Xylene vapour on a tissue processor's wet side must be kept from relays and batteries beside it. The dividing wall also carries the chamber's right edge. Datum: x from the chamber's middle, y from the cabinet's front, z from the shelf.

- Chamber rim: underside rises 10° rearward through y = 221.6, z = 376; M5 threads from below at x = 139, ±110 mm along the slope. Load 100 N.
- Shelf: pilot holes at x = 138, y = 77 and 314.
- Front panel: rear face at y = 26; 4.2 mm screws arrive at x = 171, z = 55 and 305, and x = 175, z = 240.
- Air neck: 116 x 26 mm bore, ending at x = 155.5, centred on y = 140, z = 176.
- Cable bushes for 25 mm holes: z = 115, y = 120, 310 and 350.
- Deck's underside: from z = 363 at y = 0, rising 10° to 435. Cross rail: y = 5 to 40, from z = 345. Back: y = 538.5.
- 400 a year.

Dividing the cabinet and holding up the chamber call for a wall in the same place, so one 2 mm galvanised sheet does both. It is laser cut and has three flanges.

The top flange slopes 10° and lies under the chamber's rim. The foot flange is screwed to the shelf and offers a long edge for a bead of sealant. Both turn toward the wet side. The front flange turns the other way, behind the front panel, with 3.3 mm holes in which the panel's screws cut their thread.

Ahead of and behind the rim the wall rises to about 3 mm below the deck and follows its slope, so that little vapour can pass over it there. At the front it drops to z = 343, under the cross rail, and at the rear it stops 0.5 mm short of the back.

Beside the rim the wall ends underneath it, and above the rim a gap of 14 to 25 mm to the deck would stay open over about 270 mm, by which vapour could reach the relays. An apron of 2 mm FKM sheet, 300 mm long and 60 mm high, closes it. Its lower 15 mm are glued to the electrics side just below the top flange's bend. Its ends overlap the rising wall by about 12 mm and are glued there too, as they would gape when the apron bends. It stands 29 mm above the rim's upper face, 4 to 15 mm more than the gap, so its upper edge bends against the deck. The apron is a piece of its own, glued on before the wall goes into the cabinet; the program draws the steel wall alone.

The window of 116 x 26 mm matches the neck's bore, and the neck ends 0.5 mm from the wall. Cables and a hose cross through three 25 mm holes whose bushes cover the cut edges. The bushes' 21 mm bores would let vapour past cables and hose, so they are packed with sealant once these are in.

The part in FreeCAD (millimetres):

```python
"""Partition. Carries the chamber and parts the wet side from the electrics, from shelf to deck.

Drawn from the floor under the middle of the cabinet's front: the chamber's middle is at x = -169, the shelf at z = 745.
"""

import math
import FreeCAD as App
import Part
from FreeCAD import Vector

UP = Vector(0, 0, 1)
DOWN = Vector(0, 0, -1)
RIGHT = Vector(1, 0, 0)
FORE = Vector(0, -1, 0)
SIDES = (-1, 1)


def at(x, y, z, way=UP):
    """The place of a fastener whose head looks along way."""
    return App.Placement(Vector(x, y, z), App.Rotation(UP, way))


DEPTH = 540
TOP = 1090
T = 1.5
THICK = 2
CLEAR, PILOT = 5, 3.3                           # holes for 4.2 tapping screws
FRONT, BACK = 23, DEPTH - T                     # the front panel's rear face is at FRONT + 2 * T, the back's inner face at BACK
FLOAT = 0.5
SHELF = 745
WORKTOP = 21
PLATEAU = 93
SLOPE = 10
POT_X, RIM_BELOW = -169, 16.5
POT = App.Placement(Vector(POT_X, 0, TOP + WORKTOP), App.Rotation(RIGHT, SLOPE)) * at(0, 220, -RIM_BELOW)
FLANGE = (300, 338, 12)
STAND_X = 155                                   # the walls that carry the chamber, from its middle
INTAKE_NECK = (120, 30)
INTAKE_AT = (140, 921)
BUSH_D = 25
BUSHES = [at(POT_X + STAND_X, y, 860, RIGHT) for y in (310, 350, 120)]     # packed with sealant round cables and hose
SERVICE_SCREW = at(6, FRONT, 985, FORE)
STAND_SCREWS = [at(POT_X + STAND_X - 17, y, SHELF + THICK) for y in (77, 314)]
PANEL_SCREWS = [at(2, FRONT + T, z, FORE) for z in (800, 1050)]
POT_SCREWS = [at(STAND_X - 16, 110 * j, -FLANGE[2] - THICK, DOWN) for j in SIDES]


def holes(places, d, depth=12):
    rod = Part.makeCylinder(d / 2, depth + 1, Vector(0, 0, -depth))
    return [rod.transformed(place.toMatrix()) for place in places]


def fold(start, corner, end, across, t=THICK):
    """Sheet bent square at corner, with its metal inside the bend, extruded along across."""
    u = (start - corner).normalize()
    v = (end - corner).normalize()
    centre = corner + (u + v) * (2 * t)
    middle = (u + v).normalize()
    outer = [centre - v * (2 * t), centre - middle * (2 * t), centre - u * (2 * t)]
    inner = [centre - u * t, centre - middle * t, centre - v * t]
    edges = [
        Part.LineSegment(start, outer[0]),
        Part.Arc(*outer),
        Part.LineSegment(outer[2], end),
        Part.LineSegment(end, end + u * t),
        Part.LineSegment(end + u * t, inner[0]),
        Part.Arc(*inner),
        Part.LineSegment(inner[2], start + v * t),
        Part.LineSegment(start + v * t, start),
    ]
    return Part.Face(Part.Wire([e.toShape() for e in edges])).extrude(across)


def intake_window(x0, x1):
    length, width = [v - 2 * THICK for v in INTAKE_NECK]
    y, z = INTAKE_AT
    box = Part.makeBox(x1 - x0, length, width, Vector(x0, y - length / 2, z - width / 2))
    return box.makeFillet(1, [e for e in box.Edges if abs(e.Length - (x1 - x0)) < 1e-6])


def under_deck(y):
    return Vector(x, y, TOP - 6 + min(WORKTOP + y * math.tan(math.radians(SLOPE)), PLATEAU))


def corner(y):
    return POT.multVec(Vector(STAND_X, y, -FLANGE[2] - 2 * THICK))


x, y, top, rear = POT_X + STAND_X, FRONT + 2 * T, TOP - 2, BACK - FLOAT
front, reach = y + 2 * THICK, 135

# A wall on the shelf whose top flange slopes with the chamber's.
# The gap above the chamber's rim is closed by an apron of FKM sheet, a piece of its own that is glued on.
behind = [Vector(x, rear, top), Vector(x, BACK - 10, top), under_deck(BACK - 10), under_deck(410), under_deck(356)]
ahead = [under_deck(84), under_deck(44), Vector(x, 44, top), Vector(x, front, top)]
outline = [Vector(x, front, SHELF + 2 * THICK), Vector(x, rear, SHELF + 2 * THICK),
           *behind, corner(reach), corner(-reach), *ahead]
wall = Part.Face(Part.makePolygon(outline + outline[:1])).extrude(Vector(-THICK, 0, 0))

shelf_flange = fold(Vector(x - 28, front + 5, SHELF), Vector(x, front + 5, SHELF),
                    Vector(x, front + 5, SHELF + 12), Vector(0, rear - front - 5, 0))

z = -FLANGE[2]
stand_flange = fold(Vector(STAND_X, 3 - reach, z - 10), Vector(STAND_X, 3 - reach, z),
                    Vector(STAND_X - 28, 3 - reach, z), Vector(0, 2 * (reach - 3), 0))
stand_flange = stand_flange.transformed(POT.toMatrix())

front_flange = fold(Vector(x - THICK, y + 12, SHELF + 20), Vector(x - THICK, y, SHELF + 20),
                    Vector(x + 28, y, SHELF + 20), Vector(0, 0, top - SHELF - 20))

part = wall.multiFuse([shelf_flange, stand_flange, front_flange]).removeSplitter()
part = part.cut([
    *holes(STAND_SCREWS, CLEAR),
    *holes([POT * p for p in POT_SCREWS], 6.5, 3),
    *holes([*PANEL_SCREWS, SERVICE_SCREW], PILOT),
    *holes(BUSHES, BUSH_D),
    intake_window(x - THICK, x),
])

result = part.removeSplitter()
Part.show(result)
```
